The shaft carries the rotor of a 230 V milling motor at up to 25,000 rpm. All x in mm, rearward from the tool's clamping face.

- Front: the spindle's end face is at x = 39. In it are a 9.00 bore to x = 27 and an M8 x 1 thread on to x = 14.5. The joint is tightened to 6 N m; the motor's torque, at most 0.4 N m, tightens it further.
- Fan: plastic, 11.92 bore, pressed onto a knurl on the shaft at x = 40 to 46.5.
- An insulating sleeve is moulded round the shaft from x = 46.5 to 159.5. It needs 1.2 of wall inside the stack's 14.4 bore (x = 62 to 129) and 1.4 inside the commutator's 13 bore (x = 136 to 152), where glue takes another 0.05 all round.
- Rear bearing 608: 8 bore, x = 160 to 167, inner ring 12.5 outside.
- Magnet ring: 8 bore, 3 long, glued on at the rear end.
- A wall closes the housing at x = 174.
- The shaft must be as stiff as this room allows.
- 20,000 a year.

Stiffness decides the diameter, because the first critical speed must lie above 25,000 rpm. The stack's 14.4 mm bore less two sleeve walls of 1.2 mm leaves 12 mm, and I use all of it. I estimate the critical speed at 28,000 to 33,000 rpm; a run-up has to confirm it.

Since 12 mm is the largest diameter, C45 bright bar of that size needs turning only at its ends. The shaft is then quenched and tempered, and the seats are ground.

The fan sits on a knurl. On smooth bar the plastic hub has only its 0.08 mm of press fit, and can creep loose in the motor's heat. So the shaft has a straight knurl of 0.5 mm pitch at x = 41 to 45.5, with 75 grooves, 0.2 mm deep, for the plastic to settle into. It is cut before hardening, not rolled, so that its crests stay at 12 mm. The smooth millimetre behind it lets the sleeve's mould close on the bar.

Under the commutator it steps down to 10 mm, which leaves 1.45 mm for the sleeve. At 12 mm there would be 0.45 mm. The same step gives the bearing a shoulder 1 mm high.

At the front, an 8.99 mm pilot centres the shaft in the spindle and the shoulder at x = 39 squares it. The thread ends in a 6.5 mm relief. If all 6 N m passed through it, the shear would be 16 x 6,000 / (π x 6.5³) = 111 MPa, which tempered C45 carries.

The tail is 7.8 mm, with 0.1 mm all round for the magnet's glue.

CAD program (CadQuery, mm):

```python
"""Armature shaft."""

import cadquery as cq

SEAT_FIT = 0.008
GLUE_GAP = 0.1
RELIEF_W = 2
HOLDER_END = 39
PLUG_D = 9
PLUG_PLAY = 0.01
PLUG_X = 28
PLUG_THREAD = 8
PLUG_NECK = 6.5
SHAFT_X = 17
REAR_BEARING = (8, 12.5, 22, 7)
CREEPAGE = 8
STACK_X, STACK_L, HEAD_L = 62, 67, 7
STACK_END = STACK_X + STACK_L
SHAFT_D = 12
KNURL_X, KNURL_END = 41, 45.5
KNURL_GROOVES, KNURL_DEEP = 75, 0.2  # a pitch of 0.5
SHAFT_STEP = 133
SHAFT_NECK = 10
SHAFT_END = 173
COMM_X = STACK_END + HEAD_L
COMM_L = 16
REAR_X = COMM_X + COMM_L + CREEPAGE
WAVE_X = REAR_X + REAR_BEARING[3]
MAGNET = (3, 12, 8)  # length, outside, bore

# Front and rear outline, each from its tip to the bar. The motor's torque tightens the thread.
thread, plug, neck = PLUG_THREAD / 2, (PLUG_D - PLUG_PLAY) / 2, SHAFT_NECK / 2
seat, tail = (REAR_BEARING[0] + SEAT_FIT) / 2, (MAGNET[2] - 2 * GLUE_GAP) / 2
front = [
    (SHAFT_X, thread - 0.7),
    (SHAFT_X + 0.7, thread),
    (PLUG_X - RELIEF_W, thread),
    (PLUG_X - RELIEF_W, PLUG_NECK / 2),
    (PLUG_X, PLUG_NECK / 2),
    (PLUG_X, thread),
    (PLUG_X + 0.8, plug),
    (HOLDER_END, plug),
    (HOLDER_END, SHAFT_D / 2),
]
rear = [
    (SHAFT_END, tail - 0.2),
    (SHAFT_END - 0.2, tail),
    (WAVE_X + 1.5, tail),
    (WAVE_X + 0.3, seat),
    (REAR_X, seat),
    (REAR_X, neck),
    (SHAFT_STEP, neck),
    (SHAFT_STEP - 1, SHAFT_D / 2),
]

shaft = (
    cq.Workplane("XY")
    .polyline([(SHAFT_X, 0), *front, *rear[::-1], (SHAFT_END, 0)])
    .close()
    .revolve(360, (0, 0, 0), (1, 0, 0))
)

# Straight knurl that holds the fan, cut so that its crests stay at the bar's diameter
grooves = (
    cq.Workplane("YZ", origin=(KNURL_X, 0, 0))
    .polarArray(SHAFT_D / 2, 180 / KNURL_GROOVES, 360, KNURL_GROOVES)
    .polygon(4, 2 * KNURL_DEEP)
    .extrude(KNURL_END - KNURL_X)
)
shaft = shaft.cut(grooves)

result = shaft
```
